A toy car's drive needs an intermediate gear between two PA6 gears that share one shaft. It turns freely on a fixed 2.0 mm steel pin, parallel to that shaft and 11.0 mm from it. With x measured along the pin from the car's middle, the driving gear has 13 teeth that end at x = 11.0, and the driven one has 34 teeth from x = 12.1 to 15.6.

Both are module 0.5, with profile shifts of +0.4 and −0.4. Between them the shaft has a 4.4 mm collar. The housing is open from x = 8.5 to 15.95. At stall this part carries 23 N mm, the unloaded speed is about 1,000 rpm, and the gearbox is greased once for life. The yearly quantity is 100,000.

At 11.0 mm from both mates, module 0.5 leaves one choice for each ring: 31 teeth against the 13, and 10 against the 34.

The ten-tooth ring is the hard part. At stall its teeth take 23/2.5 = 9.2 N over the mate's 3.5 mm face. With a form factor of 0.3 that is about 18 MPa, so I choose acetal, which also pairs well with the PA6 gears. A shift of +0.4 thickens these teeth at the root and leaves about 1 mm of plastic between root and bore. The ring is 4.7 mm long, so it covers nearly all of the mate's face even at the end of its play.

The 31 teeth are 2.2 mm wide, from x = 8.8 to 11.0. They carry less force and stay clear of the 34-tooth gear beside them. Their tips come within 3 mm of the shaft's axis and pass the collar.

The bore is 2.13 mm at its waist and drafted toward both ends. Both rings lie in one mould half.

The part in CadQuery (millimetres):

```python
"""Second gear. The pin's axis is z here: z is the brief's x, measured from the car's middle."""

import math
import cadquery as cq

RIB_DRAFT = 0.6  # on thin walls and ribs
PLAY = 0.2  # running fits, on the diameter
PIN_D = 2.0
MODULE, PRESSURE_ANGLE, BACKLASH, SHIFT, TIP_TRIM = 0.5, 20.0, 0.12, 0.4, 0.08  # the small gears' tips are trimmed, to leave a land
SECOND_Z = (31, 10)
SECOND_X = (8.8, 11.0, 15.7)


def gear(teeth, start, stop, shift=0.0):
    """An involute gear from start to stop along z, with a tooth on +x."""
    pitch, angle = MODULE * teeth / 2, math.radians(PRESSURE_ANGLE)
    base, tip, root = pitch * math.cos(angle), tip_r(teeth, shift), pitch - MODULE * (1.25 - shift)
    involute = lambda a: math.tan(a) - a
    thick = MODULE * (math.pi / 2 + 2 * shift * math.tan(angle)) - BACKLASH / 2
    half = lambda r: thick / (2 * pitch) + involute(angle) - involute(math.acos(min(base / r, 1)))
    polar = lambda r, a: (r * math.cos(a), r * math.sin(a))
    low, step = max(base, root), 2 * math.pi / teeth
    mid = (low + tip) / 2

    profile = cq.Workplane("XY", origin=(0, 0, start)).moveTo(*polar(root, -half(low)))
    for k in range(teeth):
        a = k * step
        if k > 0:
            profile = profile.lineTo(*polar(root, a - half(low)))
        if root < low:
            profile = profile.lineTo(*polar(low, a - half(low)))
        profile = (
            profile.threePointArc(polar(mid, a - half(mid)), polar(tip, a - half(tip)))
            .lineTo(*polar(tip, a + half(tip)))
            .threePointArc(polar(mid, a + half(mid)), polar(low, a + half(low)))
        )
        if root < low:
            profile = profile.lineTo(*polar(root, a + half(low)))
    return profile.close().extrude(stop - start)


def tip_r(teeth, shift=0.0):
    return MODULE * (teeth / 2 + 1 + shift) - (TIP_TRIM if shift > 0 else 0)


def running_bore(shaft_d, start, stop, chamfer=0.2):
    """The bore of a gear that idles, drafted from both ends toward its middle."""
    waist = shaft_d / 2 + PLAY / 3
    wide = waist + (stop - start) / 2 * math.tan(math.radians(RIB_DRAFT))
    return (
        cq.Workplane("XZ")
        .polyline([
            (0, start),
            (wide + chamfer, start),
            (wide, start + chamfer),
            (waist, (start + stop) / 2),
            (wide, stop - chamfer),
            (wide + chamfer, stop),
            (0, stop),
        ])
        .close()
        .revolve(360, (0, 0, 0), (0, 1, 0))
    )


start, step, stop = SECOND_X
result = (
    gear(SECOND_Z[0], start, step, -SHIFT)
    .union(gear(SECOND_Z[1], step, stop, SHIFT))
    .cut(running_bore(PIN_D, start, stop))
)
```
